- Gear housing between a robot's forearm and its wrist-roll gear. Weight matters; 2,000 a year.
- Datum: roll axis at the gear's seat, z forward, x left, y up, mm.
- Gear at z 0: Ø196 body, 30 deep, O-ring 6 behind the seat; 16 M10 on Ø216. These screws run on into the forearm, and carry 3 kNm at peak.
- Forearm face at z −121: Ø196 bore, 24 deep, same screws.
- Small motor at z −133, shaft forward: Ø80 pilot, four M6 on Ø100.
- On the axis, two Ø116 wheels lie between z −70 and −36. One runs in a Ø47 × 7 bearing at z −84.
- Two Ø42 pinions at (±68, 31.7) mesh with them. Each has two Ø42 × 12 bearings and, between them, a 20 mm spacer with a shaft seal: 44 long together, behind z −76.
- A 20 mm wide gauge bracket sits at x 115, z −14, on two M5.
- The gears run in oil.

The housing hangs far out on the arm, so it is A356. It is sand-cast as a simple round blank and turned all over, as nearly every face has a job.

- The outside is Ø236, which leaves 4.5 mm outside the screw holes. The sixteen screws pass right through 121 mm, so one set clamps gear, housing and forearm.
- One Ø196 bore, 76 mm deep, takes the gear's body and the wheels. The pinions reach a radius of 96 mm, 2 mm inside its wall.
- Behind it a thick floor holds all the bearings. The pinion seats are bored in one set-up, as their 75 mm distance from the axis sets the gear mesh. They are 0.02 under size and grip the bearings.
- A spigot Ø195.75 and 12 mm long enters the forearm.

Two M16 oil plugs stand at top and bottom. The gauge bracket lies in a milled slot, which keeps it from turning.

The model, in CadQuery:

```python
"""Wrist housing."""

import math
import cadquery as cq

N7 = 0.02


def polar(radius, angle):
    return radius * math.cos(math.radians(angle)), radius * math.sin(math.radians(angle))


def turned(profile):
    """A round piece from points (diameter, z)."""
    return cq.Workplane("XZ").polyline([(d / 2, z) for d, z in profile]).close().revolve(360, (0, 0), (0, 1))


def tapped(m, pitch, depth):
    """The shape of a blind tapped hole, down from the origin."""
    core = round(m - pitch + 0.01, 1)
    deep = depth + 4.5 * pitch
    return turned([(0, 0.2), (m, 0.2), (m, -depth), (core, -depth), (core, -deep), (0, -deep - 0.3 * core)]).val()


BRACKET_W = 20
BRACKET_SCREWS = [(x, 0) for x in (-7, 7)]
HOUSING_X = -433
A4_SEAT_X = -312
WHEEL_TEETH, PINION_TEETH = 56, 19  # module 2
PINION_AT = 25  # degrees above the level of the wrist's axis
PINION_Y, PINION_Z = polar(WHEEL_TEETH + PINION_TEETH, PINION_AT)
HOUSING_L, HOUSING_FLOOR, HOUSING_SPIGOT = A4_SEAT_X - HOUSING_X, -76, 12
PINION_SEATS = [(side * PINION_Y, PINION_Z) for side in (-1, 1)]
PINION_SPAN = 44  # two bearings and their spacer
BOTTOM = -HOUSING_L - HOUSING_SPIGOT
EDGE = 0.7

A6_MOTOR = cq.Plane(origin=(0, 0, BOTTOM), xDir=(1, 0, 0), normal=(0, 0, -1))
A4_BRACKET_SEAT = cq.Plane(origin=(115, 0, -14), xDir=(0, 0, 1), normal=(1, 0, 0))

outer = [
    (195.75 - 2 * EDGE, BOTTOM), (195.75, BOTTOM + EDGE), (195.75, -HOUSING_L),
    (236 - 2 * EDGE, -HOUSING_L), (236, -HOUSING_L + EDGE), (236, -EDGE), (236 - 2 * EDGE, 0),
]
inner = [
    (80 + 2 * EDGE, BOTTOM), (80, BOTTOM + EDGE), (80, BOTTOM + 4),
    (41 + 2 * EDGE, BOTTOM + 4), (41, BOTTOM + 4 + EDGE),
    (41, HOUSING_FLOOR - 8 - EDGE), (41 + 2 * EDGE, HOUSING_FLOOR - 8),
    (47 - N7, HOUSING_FLOOR - 8), (47 - N7, HOUSING_FLOOR - EDGE), (47 - N7 + 2 * EDGE, HOUSING_FLOOR),
    (196, HOUSING_FLOOR), (196, -EDGE), (196 + 2 * EDGE, 0),
]
housing = turned(outer + inner[::-1])

# Slot for the A4 bracket
bracket_slot = (
    cq.Workplane(A4_BRACKET_SEAT)
    .center(1.5, 0)
    .rect(45, BRACKET_W + 0.1)
    .extrude(5)
    .edges("|X")
    .fillet(7)
)
housing = housing.cut(bracket_slot)

# Pinion bearing seats
housing = (
    housing.copyWorkplane(cq.Workplane("XY", origin=(0, 0, HOUSING_FLOOR)))
    .pushPoints(PINION_SEATS)
    .cboreHole(36, 42 - N7, PINION_SPAN, 58)
)

# A4 case bolts
housing = (
    housing.copyWorkplane(cq.Workplane("XY"))
    .polarArray(216 / 2, 180 / 16, 360, 16)
    .hole(11, HOUSING_L)
)

# A6 motor bolts
motor_hole = tapped(6, 1, 12)
motor_bolts = (
    cq.Workplane(A6_MOTOR)
    .polarArray(100 / 2, 45, 360, 4)
    .eachpoint(lambda place: motor_hole.moved(place), True)
)
housing = housing.cut(motor_bolts)

# Plugs, M16 x 1.5, on both sides
plugs = cq.Workplane("XZ", origin=(0, 0, -52)).circle(16 / 2).extrude(120, both=True)
housing = housing.cut(plugs)

# Bracket screws
bracket_hole = tapped(5, 0.8, 10)
bracket_screws = (
    cq.Workplane(A4_BRACKET_SEAT)
    .pushPoints(BRACKET_SCREWS)
    .eachpoint(lambda place: bracket_hole.moved(place), True)
)
result = housing.cut(bracket_screws)
```
